- Free-swinging cutter for a robotic lawn mower. Three of them hang under a disc turning at 2800 rpm.
- Pivot: a fixed shoulder, 6 mm across and 1.2 high, on a radius of 63 mm. The blade must turn freely on it, under a screw head 10 across.
- The blades' tips must sweep a circle of 180 mm.
- It cuts grass a few millimetres at a time, every day. It must fold back from roots and stones without breaking, and carry as little energy as possible.
- The owner replaces it with a screwdriver, so a long life per blade is welcome.
- Always wet, with sap and grit.
- 60,000 a year for new mowers.

Low energy means a thin blade, and daily cutting means a hard edge that doesn't rust. I punch it from 0.6 mm strip of 420 stainless, harden it to 52 HRC and then grind it.

The blade is 35 x 18. Its hole sits off centre, with 26.5 mm ahead of the pivot. The corners of the tip then run at √(89.5² + 9²) = 90 mm, which makes the 180 mm circle. The hole is 6.2 on the 6 mm shoulder, and the blade is half as thick as the shoulder is high, so it swings freely.

It weighs about 2.6 g. At 2800 rpm it pulls outward with 0.0026 x 293² x 0.0725 = 16 N, enough to hold it straight in grass. The section beside the hole sees only about 2.6 MPa.

Both long edges are ground at 20 degrees to a land of 0.05 mm. When one is dull, the owner turns the blade over and uses the other.

The part in CadQuery (millimetres):

```python
"""Blade. A standard 35 x 18 razor blade, about its pivot."""

import math
import cadquery as cq

BLADE_L, BLADE_W, BLADE_T, BLADE_TIP, BLADE_HOLE, BLADE_BEVEL, BLADE_LAND = 35, 18, 0.6, 26.5, 6.2, 20, 0.05   # tips sweep 180


def tan(degrees):
    return math.tan(math.radians(degrees))


tail, land = BLADE_TIP - BLADE_L, BLADE_LAND
bevel = (BLADE_T - land) / tan(BLADE_BEVEL)
blade = (
    cq.Workplane("YZ")
    .workplane(offset=tail)
    .polyline([
        (-BLADE_W / 2, 0),
        (BLADE_W / 2, 0),
        (BLADE_W / 2, land),
        (BLADE_W / 2 - bevel, BLADE_T),
        (bevel - BLADE_W / 2, BLADE_T),
        (-BLADE_W / 2, land),
    ])
    .close()
    .extrude(BLADE_L)
)
blade = blade.cut(cq.Workplane("XY", origin=(0, 0, -1)).circle(BLADE_HOLE / 2).extrude(2))

result = blade
```
